This link joins a robot's shoulder to its elbow. Datum: shoulder axis y; z along the link; angles from x toward z.

- Shoulder gearbox, from +y: body 280, flange 330 seated at y 10, M12 on 305 at 90° − 11.25°k (k = 0–6, 10–15, 17–22, 25–30). It reaches in to y −54 and turns the link.
- Elbow gearbox, z 1,150, from +y: output seated at y −28, spigot 110; M12 in groups at 30°, 150°, 270°, at (76; ±11, ±33) and (95; ±11). Its 274 case rotates, and so does the housing on it, whose face is at y 44.
- Gas-spring pin, 50.08 mm: z 705, face y −92, 46 deep. Spring passes at y −95.
- Shoulder stops meet it at 19° and 192°, radius 184–214, y −26 to 62: 115 kN.
- It carries two elbow pads, 80 × 30 × 40: faces −136° and −100°, radius 200–230, y 85: 56 kN.
- Zero gauge, 6 mm: (0, 184), y 64; and 217 from the elbow at −118°, y 125.
- Peak torque 11 kN m. Greased joints, dust. 1,000 yearly.

Bending and twist both ask for a closed box, and hubs, lugs and stop post have to grow out of it. A cored sand casting in ductile iron gives all this in one piece and stands the stops' blows.

Walls are about 15 mm. At mid-length the box is 261 by 171 mm, with a section modulus near 850,000 mm³ if its corners were square. The shoulder stop's 115 kN × 0.2 m = 23 kN m then gives 27 MPa; the rounded corners add perhaps a third. The elbow stop's post is the hardest-worked place, at an estimated 125 MPa, so it is buttressed and tied by a web to the other wall.

Both gearbox seats face +y, so one clamping keeps the axes parallel. The elbow recess is 278 mm, 2 mm clear of the turning case. Elbow screws sit in three lens-shaped pockets. The two 100 mm core openings lie near the middle of the side walls, where bending stress is low.

The model, in CadQuery:

```python
"""Lower arm."""

import math
import cadquery as cq

CENTRE = (0, 0)


def ring(d, angles, at=CENTRE):
    """Points on a bolt circle, at these angles."""
    return tuple((at[0] + d / 2 * math.cos(math.radians(a)), at[1] + d / 2 * math.sin(math.radians(a))) for a in angles)


def grid(us, vs):
    return tuple((u, v) for u in us for v in vs)


def moved(points, at=CENTRE, turn=0):
    c, s = math.cos(math.radians(turn)), math.sin(math.radians(turn))
    return tuple((at[0] + p[0] * c - p[1] * s, at[1] + p[0] * s + p[1] * c, *p[2:]) for p in points)


def rect(u0, u1, v0, v1, r=0):
    return ((u0 + r, v0 + r, r), (u1 - r, v0 + r, r), (u1 - r, v1 - r, r), (u0 + r, v1 - r, r))


def inset(outline, wall):
    return tuple((u, v, r - wall) for u, v, r in outline)


SHOULDER = (325, 650)
ARM_LENGTH = 1150
ELBOW_AT = (0, ARM_LENGTH)
STOCK = 3
DRAFT = 1.5
EDGE_BREAK, CAST_EDGE = 0.5, 1.5  # edges that a hand meets: the chamfer on cut ones, the least radius on cast ones
CLEAR = {8: 9, 12: 13.5}
SHEET = 3
RING_DEPTH = 1.6
RING_WIDTH = 2.7
PLUG_D = 10
PAD_WIDTH = 30
PAD_THICKNESS = 40
PAD_SCREWS = grid((-15, 15), (0,))
GAUGE_PIN = 6
GAUGE_SLOT = rect(-4.5, 4.5, -GAUGE_PIN / 2, GAUGE_PIN / 2, 2.5)  # a radial slot leaves the gauge only the angle to find
CORNERS = (45, 135, 225, 315)
ARM_BOLTS = ring(305, [90 - 11.25 * k for k in (*range(7), *range(10, 16), *range(17, 23), *range(25, 31))])
SPARE_THREAD = ring(305, [0])
LENS_ANGLES = (30, 150, 270)
LENS_BOLTS = tuple(p for a in LENS_ANGLES for p in moved(grid((76,), (-33, -11, 11, 33)) + grid((95,), (-11, 11)), turn=a))
SHOULDER_BODY, SHOULDER_FLANGE, SHOULDER_FAR = 280, 330, 58  # the reducers
ELBOW_BODY, ELBOW_SPIGOT = 274, 110
CHEEK_FACE = 68
FLANGE_SEAT = CHEEK_FACE - SHOULDER_FAR
PIN_FACE = -92
PIN_D = 50
PIN_DEPTH = 48
LUG, LUG_ANGLES, LUG_LEVELS = ((160, 0, 0), (210, 4, 4), (203, 20, 10), (150, 68, 0)), (19, 192), (-26, 62)  # a lug's face lies on the x axis
LUG_HOLES = ring(400, (LUG_ANGLES[0] + 5, LUG_ANGLES[1] - 5))  # the casting is screwed down by these
MARK_SEAT = 822
MARK_PIN = 12
ARM_PARTING, ARM_WALL = -10, 15
ARM_ROWS = [(40, -168, 168, -72, 60, 5), (140, -164, 148, -76, 62, 4.5), (200, -158, 134, -78, 64, 4.2), (245, -154, 127, -78, 100, 4.2), (320, -150, 120, -78, 100, 3.8),
            (480, -148, 114, -78, 98, 3.4), (620, -148, 113, -79, 92, 3.4), (720, -148, 113, -82, 66, 3.4), (800, -149, 114, -92, 46, 3.2), (880, -151, 118, -114, 34, 3),
            (970, -154, 128, -132, 28, 2.8), (1040, -152, 137, -102, 33, 3.2), (1090, -148, 142, -78, 36, 3.6), (1150, -143, 143, -72, 36, 3.6)]
SHOULDER_RIM, ELBOW_RIM, ELBOW_SEAT, ARM_BOLT_SEAT, LENS_FLOOR = 65, 40, -28, -62, -66
SHOULDER_HUB = [(0, -82), (270, -82), (353, -66, 20), (357, ARM_PARTING), (353, SHOULDER_RIM + STOCK), (0, SHOULDER_RIM + STOCK)]
ELBOW_HUB = [(0, -82), (296, -82, 38), (301, ARM_PARTING), (298, ELBOW_RIM + STOCK), (0, ELBOW_RIM + STOCK)]
LENS = ((70, -56, 7), (84, -30, 14), (84, -8, 24), (84, 8, 24), (84, 30, 14), (70, 56, 7))
ELBOW_STOP_FACES, ELBOW_STOP_INNER = (-136, -100), 200  # the angles of two pads' faces about the elbow, and the radius of their inner edge
ELBOW_STOP_LEVELS = (45, 125)
ELBOW_BUTTRESS, ELBOW_WEB = ((-98, 912, 14), (-78, 908, 14)), ((-140, 978, 9), (-40, 925, 9))  # the web ties the stop's post to the arm's other wall
ELBOW_PIN = ring(2 * ELBOW_STOP_INNER + PAD_WIDTH + 4, [sum(ELBOW_STOP_FACES) / 2], ELBOW_AT)
ARM_GAUGE = (0, MARK_SEAT + MARK_PIN - SHOULDER[1])
UPPER_EYE = (0, 705)
CORE_HOLES, CORE_HOLE_D, CORE_COVER_D, CORE_SCREWS = ((-1, -81, (-15, 400)), (1, 102, (-15, 540))), 100, 130, ring(116, CORNERS)  # the far one lies on the flat, not on the slope above it
ARM_PLUGS = ((-105, -30), (-95, 55), (-30, ARM_LENGTH + 10))  # grease ports
ARM_TOOLING = ((-110, 15), (-90, -5), (-90, -65))  # the casting is held by these, which are plugged afterwards


def disc(start, end, d, at=(CENTRE,)):
    """Cylinders along y from one level to another."""
    return cq.Workplane("XZ", origin=(0, start, 0)).pushPoints(at).circle(d / 2).extrude(start - end)


def slab(start, end, outline):
    """An outline of tangent lines and arcs, extruded along y from one level to another."""
    runs = []
    for a, b in zip(outline, (*outline[1:], outline[0])):
        out = math.degrees(math.atan2(b[1] - a[1], b[0] - a[0]) - math.acos((a[2] - b[2]) / math.dist(a[:2], b[:2])))
        runs.append([ring(2 * c[2], [out], c)[0] for c in (a, b)])
    drawn = cq.Workplane("XZ", origin=(0, start, 0)).moveTo(*runs[0][0])
    for (_, corner), (following, _) in zip(runs, runs[1:] + runs[:1]):
        drawn = drawn.lineTo(*corner)
        if math.dist(corner, following) > 1e-6:
            drawn = drawn.tangentArcPoint(following, relative=False)
    return drawn.close().extrude(start - end)


def spun(contour, at=CENTRE):
    """A closed contour (diameter, level, and a corner radius if any) revolved about the y axis."""
    profile = cq.Sketch().polygon([(p[0] / 2, p[1]) for p in (*contour, contour[0])])
    for d, level, radius in (p for p in contour if len(p) > 2):
        profile = profile.vertices(cq.selectors.NearestToPointSelector((d / 2, level, 0))).fillet(radius).reset()
    plane = cq.Plane((0, 0, 0), (0, 0, -1), (1, 0, 0))
    return cq.Workplane(plane).placeSketch(profile).revolve(360, (0, 0, 0), (0, 1, 0)).translate((at[0], 0, at[1]))


def drafted(start, end, d, draft, at):
    """A round boss that narrows towards its end."""
    tip = d - 2 * abs(end - start) * math.tan(math.radians(draft))
    return spun([(0, start), (d, start), (tip, end), (0, end)], at)


def pocket(level, floor, d, lead, at=CENTRE):
    """A round pocket with a chamfer at its mouth."""
    return spun([(0, level), (d + 2 * lead, level), (d, level + math.copysign(lead, floor - level)), (d, floor), (0, floor)], at)


def pilot(level, depth, d, at=CENTRE):
    """The bore for a spigot, with a step for an O-ring at its mouth."""
    bore = d + round(d / 6000, 2)  # milled, as the boring head ends at 100, and so given the mill's scatter as play
    return pocket(level - RING_DEPTH, level - depth, bore, 0.5, at).union(disc(level, level - RING_DEPTH, d + 2 * RING_WIDTH, [at]))


def burr(level, d, at=CENTRE):
    """What a chamfer takes off a round rim."""
    out = 2 * EDGE_BREAK
    return spun([(d + out, level - out), (d + out, level), (d - out, level)], at)


def lug(outline, face, back):
    """A stop lug with its face at that angle; its back lies anticlockwise (1) or clockwise (-1) of it."""
    return moved([(u, back * v, r) for u, v, r in outline[::back]], turn=face)


def abutment(at, *buttress):
    """The outline of the block behind a stop's two pads, which runs on to the corners of its buttress."""
    inner, reach, behind = ELBOW_STOP_INNER, ELBOW_STOP_INNER + PAD_WIDTH + 4, PAD_THICKNESS
    first = moved([(inner, behind, 0), (reach, behind, 0)], at, ELBOW_STOP_FACES[0])
    second = moved([(reach, -behind, 0), (inner, -behind, 0)], at, ELBOW_STOP_FACES[1])
    return (*first, *buttress, *second)


def section(z, x0, x1, y0, y1, n, mid):
    """A casting's outline across its length, widest at mid and drafted from there; n is 2 for an ellipse and 6 for nearly square."""
    x, half, edges = (x0 + x1) / 2, (x1 - x0) / 2, []
    for high in (y1 - mid, y0 - mid):
        lean = math.tan(math.radians(2 * DRAFT)) * abs(high)
        turns = [k * math.pi / 400 for k in range(401)]
        rise = [abs(math.sin(t)) ** (2 / n) if 0 < k < 400 else 0 for k, t in enumerate(turns)]
        fine = [cq.Vector(x + (half - lean * r) * math.copysign(abs(math.cos(t)) ** (2 / n), math.cos(t)), mid + high * r, z) for t, r in zip(turns, rise)]
        run = [0]
        for a, b in zip(fine, fine[1:]):
            run.append(run[-1] + (b - a).Length)
        points = [fine[0]]
        for k in range(1, 12):
            s = run[-1] * k / 12
            i = sum(r <= s for r in run) - 1
            points.append(fine[i] + (fine[i + 1] - fine[i]) * ((s - run[i]) / (run[i + 1] - run[i])))
        points.append(fine[-1])
        ways = [cq.Vector(-lean, up * high, 0).normalized() * (run[-1] / 12) for up in (1, -1)]
        edges.append(cq.Edge.makeSpline(points, tangents=ways, parameters=[float(k) for k in range(13)], scale=False))
    return cq.Wire.assembleEdges(edges)


def even(rows, count):
    """Rows at even steps, on curves that pass through the given ones without overshooting."""
    gaps = [math.hypot(b[0] - a[0], max(abs(v - u) for u, v in zip(a[1:5], b[1:5]))) for a, b in zip(rows, rows[1:])]
    rates = [[(v - u) / h for u, v in zip(a, b)] for a, b, h in zip(rows, rows[1:], gaps)]
    slopes = [rates[0], *([2 * p * q / (p + q) if p * q > 0 else 0 for p, q in zip(a, b)] for a, b in zip(rates, rates[1:])), rates[-1]]
    for i in range(count):
        s, k = i * sum(gaps) / (count - 1), 0
        while k < len(gaps) - 1 and s > gaps[k]:
            s, k = s - gaps[k], k + 1
        t, h = s / gaps[k], gaps[k]
        yield [(1 + 2 * t) * (1 - t) ** 2 * a + t * (1 - t) ** 2 * h * p + t * t * (3 - 2 * t) * b + t * t * (t - 1) * h * q for a, b, p, q in zip(rows[k], rows[k + 1], slopes[k], slopes[k + 1])]


def flowing(rows, mid, count):
    """A smooth body along z through rows (z, x0, x1, y0, y1, fullness), widest at y = mid."""
    return cq.Workplane(obj=cq.Solid.makeLoft([section(*row, mid) for row in even(rows, count)]))


ELBOW_ABUTMENT = abutment(ELBOW_AT, *ELBOW_BUTTRESS)

# the casting's skin
arm = flowing(ARM_ROWS, ARM_PARTING, 40).union(spun(SHOULDER_HUB)).union(spun(ELBOW_HUB, ELBOW_AT))
for face, back in zip(LUG_ANGLES, (1, -1)):
    stop_lug = slab(*LUG_LEVELS, lug(LUG, face, back))
    arm = arm.union(stop_lug.faces(">Y").edges().fillet(CAST_EDGE).faces("<Y").edges().fillet(CAST_EDGE))
arm = arm.union(drafted(-66, PIN_FACE - STOCK, 124, 22, UPPER_EYE))

# the elbow stop's post, with the corners rounded where it meets the casting
post = slab(ARM_PARTING - 12, ELBOW_STOP_LEVELS[1], ELBOW_ABUTMENT).faces(">Y").edges().fillet(CAST_EDGE)
skin, boss = arm.val().Shells()[0], post.val()


def meets(edge):
    middle = cq.Vertex.makeVertex(*edge.positionAt(0.5).toTuple())
    return boss.distance(middle) < 0.01 and skin.distance(middle) < 0.01


arm = arm.union(post).edges().filter(meets).fillet(10)
for side, level, at in CORE_HOLES:
    arm = arm.union(drafted(level - side * 16, level, 160, 30, at))

# the room inside
room = (
    flowing([(z, x0 + ARM_WALL, x1 - ARM_WALL, y0 + ARM_WALL, y1 - ARM_WALL - 2, n) for z, x0, x1, y0, y1, n in ARM_ROWS], ARM_PARTING, 40)
    .cut(disc(-150, 150, 350))
    .cut(disc(-150, 150, 306, [ELBOW_AT]))
    .cut(disc(-150, PIN_FACE + PIN_DEPTH, 100, [UPPER_EYE]))
    .cut(slab(ARM_PARTING - 12, ELBOW_STOP_LEVELS[1], ELBOW_ABUTMENT))
    .cut(slab(-150, 150, ELBOW_WEB))
)
for side, level, at in CORE_HOLES:
    room = room.union(disc(ARM_PARTING, level + side * 10, CORE_HOLE_D, [at]))

# the casting
arm = (
    arm.cut(room)
    .cut(spun([(0, -58), (284, -58, 3), (284, -2), (274, -2), (274, FLANGE_SEAT + STOCK), (326, FLANGE_SEAT + STOCK), (326, 80), (0, 80)]))
    .cut(spun([(0, -56), (104, -56, 6), (104, ELBOW_SEAT + STOCK), (216, ELBOW_SEAT + STOCK), (222, -48, 6), (268, -44, 10), (272, 60), (0, 60)], ELBOW_AT))
    .cut(disc(-110, PIN_FACE + PIN_DEPTH + 2, 40, [UPPER_EYE]))
)
for a in LENS_ANGLES:
    arm = arm.cut(slab(-125, LENS_FLOOR - STOCK, moved(inset(LENS, STOCK), ELBOW_AT, a)))

# grease ports and tooling holes
arm = (
    arm.cut(disc(-82, -56, PLUG_D, ARM_PLUGS))
    .cut(disc(*LUG_LEVELS, CLEAR[8], LUG_HOLES))
    .cut(disc(-82, -56, PLUG_D, ARM_TOOLING))
)

# shoulder and elbow seats
arm = (
    arm.cut(disc(SHOULDER_RIM, SHOULDER_RIM + STOCK + 1, 356))
    .cut(pocket(SHOULDER_RIM, FLANGE_SEAT, SHOULDER_FLANGE + 2, 1))
    .cut(pilot(FLANGE_SEAT, 13, SHOULDER_BODY))
    .cut(disc(ELBOW_RIM, ELBOW_RIM + STOCK + 1, 302, [ELBOW_AT]))
    .cut(burr(SHOULDER_RIM, SHOULDER_HUB[-2][0]))
    .cut(burr(ELBOW_RIM, ELBOW_HUB[-2][0], ELBOW_AT))
    .cut(disc(ELBOW_RIM, ELBOW_SEAT + 1, ELBOW_BODY + 4, [ELBOW_AT]))
    .cut(disc(ELBOW_SEAT + STOCK, ELBOW_SEAT, 220, [ELBOW_AT]))
    .cut(pilot(ELBOW_SEAT, 5, ELBOW_SPIGOT, ELBOW_AT))
)

# stop pads
for face, back in zip(ELBOW_STOP_FACES, (1, -1)):
    x, z = moved([(ELBOW_STOP_INNER + PAD_WIDTH / 2, back * PAD_THICKNESS)], ELBOW_AT, face)[0]
    u, v = ring(2, [face - 90 * back])[0]
    seat = cq.Workplane(cq.Plane((x, sum(ELBOW_STOP_LEVELS) / 2, z), (0, 1, 0), (u, 0, v)))
    arm = arm.cut(seat.pushPoints(PAD_SCREWS).circle(6 / 2).extrude(-14))

# zero gauge
arm = (
    arm.cut(disc(ELBOW_STOP_LEVELS[1], ELBOW_STOP_LEVELS[1] - 10, GAUGE_PIN, ELBOW_PIN))
    .cut(slab(64, 64 - 8, moved(GAUGE_SLOT, ARM_GAUGE, 90)))
)

# core covers
for side, level, at in CORE_HOLES:
    seat_level = level - side * SHEET
    arm = (
        arm.cut(disc(level, seat_level, CORE_COVER_D + 1, [at]))
        .cut(disc(seat_level, seat_level - side * 10, 4, moved(CORE_SCREWS, at)))
    )

# screw heads, lifting thread and balancer pin
arm = (
    arm.cut(disc(-84, ARM_BOLT_SEAT, 21, ARM_BOLTS + SPARE_THREAD))
    .cut(disc(ARM_BOLT_SEAT, ARM_BOLT_SEAT + 24, 12, SPARE_THREAD))
)
for a in LENS_ANGLES:
    arm = arm.cut(slab(-108, LENS_FLOOR, moved(LENS, ELBOW_AT, a)))
arm = (
    arm.cut(disc(PIN_FACE - STOCK, PIN_FACE, 104, [UPPER_EYE]))
    .cut(pocket(PIN_FACE, PIN_FACE + PIN_DEPTH + 1, PIN_D, 1, UPPER_EYE))
    .cut(disc(ARM_BOLT_SEAT, FLANGE_SEAT, CLEAR[12], ARM_BOLTS))
    .cut(disc(LENS_FLOOR, ELBOW_SEAT, CLEAR[12], moved(LENS_BOLTS, ELBOW_AT)))
)

result = arm
```
